A plate carrying an analyser's cuvette rail stands above the cabinet floor on four supports in a 258 × 71 mm rectangle. This part is one of them.

- The floor is steel, with an M4 stud standing 9 mm above it at each place.
- The plate's underside must be 158 mm above the floor. It is 4 mm thick with a 4.5 mm hole over each stud.
- Plate and equipment weigh at most 2.3 kg.
- The plate must come off from above for service, with the supports left standing.
- Occasional condensation.
- 1,600 a year.

With a stud below and a hole above, a plain bar threaded M4 at both ends does the whole job. Hexagon stock, 10 mm across flats, needs no machined flats: it is sawn to 158 mm, tapped, and tightened onto its stud with a spanner.

The lower thread is 11 mm deep, so the 9 mm stud can't bottom before the post seats on the floor. The upper thread is 10 deep. An M4 × 10 screw through the 4 mm plate uses 6 mm of it.

The weight is under 6 N a post, so strength doesn't set the size. Ten millimetres gives a broad seat and leaves 3 mm of metal beside the thread. Aluminium doesn't rust in the damp cabinet.

CAD program (OpenSCAD, mm):

```openscad
// Deck post.

$fn = 96;

BASE_Z = 15;
BASE_T = 3;
FLOOR = BASE_Z + BASE_T;
POST_AF = 10;
RAIL_DECK_Z = 180;
RAIL_DECK_T = 4;
PITCH = 0.7;  // M4
eps = 0.01;

top = RAIL_DECK_Z - RAIL_DECK_T;

module hexagon(across) {
    circle(r = across / 2 / cos(30), $fn = 6);
}

// Blind holes that end in the drill's point.
module drilled(d, deep) {
    rotate_extrude()
        polygon([[0, -eps], [d / 2, -eps], [d / 2, deep], [0, deep + 0.3 * d]]);
}

// Blind threads; the core hole runs three pitches further.
module tapped(d, deep) {
    translate([0, 0, -eps])
        cylinder(d = d, h = deep + eps);
    drilled(d - PITCH, deep + 3 * PITCH);
}

difference() {
    linear_extrude(top - FLOOR)
        hexagon(POST_AF);
    tapped(4, 11);
    translate([0, 0, top - FLOOR])
        mirror([0, 0, 1])
            tapped(4, 10);
}
```
